- Closes the front of an electric actuator's body, and holds the bushing and seal of its sliding rod.
- Datum: a shoulder in the body, where the 68 mm seat steps down to 63. A retaining ring in front leaves 20.1 mm between itself and this shoulder.
- Rod: 39.92 mm, on the seat's axis.
- Bushing: 47.08 outside, 14 long, inserted from the rear.
- Lip seal: 40 x 45 x 4, ahead of the bushing, wiping outward.
- If the drive overruns, a piston nose of 41 to 50.4 mm diameter strikes the rear face with up to 3,340 N. It must not touch the bushing.
- Dusty, dry air. 3,000 a year.

The bushing must lie true to the body's bore, so its seat, the seal's bore and the outside are turned in one chucking, from 6061-T6, then anodised.

The outside is 67.95 mm, which slides into the 68 mm seat. The length of 20 mm leaves 0.1 mm of axial float behind the ring.

From the rear, a 47 mm bore runs 14.4 mm deep and grips the bushing by 0.08 mm. The bushing ends 0.4 mm below the face, so the piston strikes only the cover. The contact ring from 47.6 to 50.4 mm has 215 mm², or 16 MPa at 3,340 N.

Ahead of the bushing, a 45 mm bore gives the 4 mm seal 4.1 mm of room. A 1.5 mm front lip retains it; its 40.6 mm hole clears the rod by 0.34 mm all round.

The model, in CadQuery:

```python
"""Rod cover. z runs from its front face to the rear; the brief's datum, the body's shoulder, is at z = 20."""

import cadquery as cq

SLIP = 0.05
SEAT_D = 68
ROD_COVER_L = 20
ROD_D = 40
SEAL_D = 45
SEAL_X = 1.5
BUSH_D = 47
BUSH_X = 5.6
CHAMFER = 0.3

body = (
    cq.Workplane("XY")
    .circle((SEAT_D - SLIP) / 2)
    .extrude(ROD_COVER_L)
    .edges("%CIRCLE")
    .chamfer(CHAMFER)
)

# rod bore, seal groove and bush seat, all from the rear face
body = body.faces(">Z").workplane().hole(ROD_D + 0.6)
body = body.faces(">Z").workplane().hole(SEAL_D, ROD_COVER_L - SEAL_X)
body = body.faces(">Z").workplane().hole(BUSH_D, ROD_COVER_L - BUSH_X)

# lead-ins at the mouths of the bush seat and the seal groove
body = body.faces(">Z").edges(cq.selectors.RadiusNthSelector(0)).chamfer(CHAMFER)
result = (
    body.faces("%PLANE")
    .faces(">Z[-2]")
    .edges(cq.selectors.RadiusNthSelector(0))
    .chamfer(CHAMFER)
)
```
